Behind the door opening of a control cabinet, something has to carry the door's seal and give the lock a hold. Datum: the opening's centre, depths from the wall's outer face.

- Opening: 420 x 536 mm in a 2 mm steel wall.
- Door: 414 x 530 mm, flush outside, its rim 18 mm deep. The foam seal on this part is 6 mm thick and should be squeezed to 4.
- Lock: axis at x 161, 23 mm below centre. A 45 mm tongue turns behind this part, its front 23.7 mm deep.
- A mounting plate of 384 x 500 mm, fully wired, goes in through this part.
- Hinge nuts stand inside the wall from x −219.5 outward; the cabinet's floor is 290 mm below centre.
- Dust must stay out.
- 300 a year.

The depths fix the ledge: 18 mm of door and 4 mm of squeezed foam put its front at 22 mm. With 1.5 mm sheet its back is at 23.5, just ahead of the lock's tongue.

A flat ring cannot stand off the wall by itself, so the frame is a shallow tray. DC01 sheet is laser cut, its four edges are bent up to 21.5 mm, and they are welded to the wall's inner face. The bends also stiffen the ledge. The corner slits are welded shut against dust.

Outside it measures 430 x 546 mm, 5 mm past the opening on every side, which hides the flanges and stays 4.5 mm off the hinge nuts. The window is 396 x 512 mm. This leaves a 12 mm ledge for the seal, lets the mounting plate through with 6 mm a side, and gives the tongue 8 mm to grip.

The model, in CadQuery:

```python
"""Door frame. The origin is the opening's centre at the back of the ledge, 23.5 mm behind the wall's outer face; z points outward, to the wall."""

import cadquery as cq

OPENING_W = 420
OPENING_H = 536
DOOR_T = 1.5
JAMB_OUT = 5
JAMB_IN = 12
JAMB_DEPTH = 21.5
TRAY_R = DOOR_T  # inside radius of the door's and the door frame's bends
TRAY_RELIEF = TRAY_R + DOOR_T + 0.5
JAMB_W, JAMB_H = OPENING_W + 2 * JAMB_OUT, OPENING_H + 2 * JAMB_OUT


def jamb_window():
    return cq.Sketch().rect(OPENING_W - 2 * JAMB_IN, OPENING_H - 2 * JAMB_IN).vertices().fillet(3)


width = JAMB_W
height = JAMB_H
depth = JAMB_DEPTH
holes = jamb_window()

outer = TRAY_R + DOOR_T


def channel(plane, across, along):
    return (
        cq.Workplane(plane)
        .moveTo(-across / 2, depth)
        .vLineTo(outer)
        .tangentArcPoint((outer, -outer))
        .hLineTo(across / 2 - outer)
        .tangentArcPoint((outer, outer))
        .vLineTo(depth)
        .hLine(-DOOR_T)
        .vLineTo(outer)
        .tangentArcPoint((-TRAY_R, -TRAY_R))
        .hLineTo(-across / 2 + outer)
        .tangentArcPoint((-TRAY_R, TRAY_R))
        .vLineTo(depth)
        .close()
        .extrude(along / 2 - TRAY_RELIEF, both=True)
    )


tray = channel("XZ", width, height).union(channel("YZ", height, width))
window = cq.Workplane("XY").placeSketch(holes).extrude(DOOR_T)

result = tray.cut(window)
```
